A delivery robot stands on four swivel casters, and this part carries the two at one end. Take the top of the robot's flat bottom plate as height 0 and the middle of the part as the origin. The casters' square 52 mm plates lie 128 mm to each side with their top faces 32 mm up, and each has M5 holes on a 40 mm square. Their wheels trail by 20 mm and swing within a 47 mm radius. At both ends of the robot, the rim of a 60 mm wheel, 26 mm wide, comes within 24 mm of the origin on one side. At the front, a 14 mm post stands on the plate at the origin. At the rear, a 150 x 62 mm circuit board is held 44 mm up by its corners, on 136 x 46 mm centres, and by a 5.5 mm hexagon prop that stands on the plate at the origin. Each caster pushes up with as much as 275 N. Indoors; 2,000 a year.

The casters sit above the plate they are fixed to, so the part is a stepped strip: a foot on the plate, two upright legs and a raised wing at each side. One laser-cut blank with four bends does this without welding.

With both casters trailing outward, the foot bends at its screws, 30 mm from the middle, by 275 N x 118 mm = 32 N m. The post's 15 mm hole and the 8 mm deep notch for the wheel leave 37 mm of the 60 mm width. At 5 mm thick that is 210 MPa at most, if the plate gives no help. S355 leaves a factor of 1.7 for knocks.

The legs' outer faces are 53 mm from the middle, clear of the swinging wheels. The inside bend radius is 10 mm, and the caster holes are tapped M5 in the 5 mm wing. Both beams have the four board holes, so one part serves both ends. Holes near bends are drilled after bending; zinc protects the steel.

CAD program (CadQuery, mm):

```python
"""Caster beam. A stepped beam: its foot lies on the bottom plate, and each raised wing carries a caster. The rear one also carries the brake board."""

import cadquery as cq

CLEAR = {3: 3.4, 4: 4.5, 5: 5.5, 6: 6.6}  # ISO 273 medium
CLINCH_HOLE = 4.2  # for M3 self-clinching standoffs


def four(x, y, about=(0, 0)):
    return [(about[0] + i * x, about[1] + j * y) for j in (-1, 1) for i in (-1, 1)]


bumper_z = 24
bottom_z = bumper_z
bottom_t = 10
bottom_top = bottom_z + bottom_t
standoff_d = 14
caster_x = 128
caster_y = 154
caster_height = 66
beam_t, beam_r, beam_width, beam_foot, beam_reach, beam_holes = 5, 10, 60, 48, caster_x + 28, four(30, 18)
brake_corners = four(68, 23)
nose_y = 208
nose_d = 60
nose_notch = 36


def mirrored(points):
    return [(-x, z) for x, z in reversed(points)] + points


beam_rise, beam_corner = caster_height - bottom_top, 5
beam_top = beam_rise + beam_t
beam_upper = mirrored([(beam_foot, beam_t), (beam_foot, beam_top), (beam_reach, beam_top)])
beam_lower = mirrored([(beam_foot + beam_t, 0), (beam_foot + beam_t, beam_rise), (beam_reach, beam_rise)])
beam_taps = [p for x in (-caster_x, caster_x) for p in four(20, 20, about=(x, 0))]

notch = (
    cq.Workplane("XY")
    .box(nose_notch, nose_d + 24, beam_top, centered=(True, True, False))
    .edges("|Z")
    .fillet(3)
    .translate((0, caster_y - nose_y - 10, 0))
)

beam = cq.Workplane("XZ").polyline(beam_upper + beam_lower[::-1]).close().extrude(beam_width / 2, both=True)

# the bends, inside and outside
beam = (
    beam.edges("|Y")
    .filter(lambda e: abs(e.Center().x) < beam_reach - 1 and 1 < e.Center().z < beam_top - 1)
    .fillet(beam_r)
)
beam = (
    beam.edges("|Y")
    .filter(lambda e: abs(e.Center().x) < beam_reach - 1 and not 1 < e.Center().z < beam_top - 1)
    .fillet(beam_r + beam_t)
)
beam = beam.edges("|Z").filter(lambda e: abs(e.Center().x) > beam_reach - 1).fillet(beam_corner)

beam = (
    beam.copyWorkplane(cq.Workplane("XY", origin=(0, 0, beam_top)))
    .pushPoints(beam_holes)
    .hole(CLEAR[5])
    .pushPoints(beam_taps)
    .hole(5)
    .pushPoints(brake_corners)
    .hole(CLINCH_HOLE)
    .pushPoints([(0, 0)])
    .hole(standoff_d + 1)
    .cut(notch)
)

result = beam
```
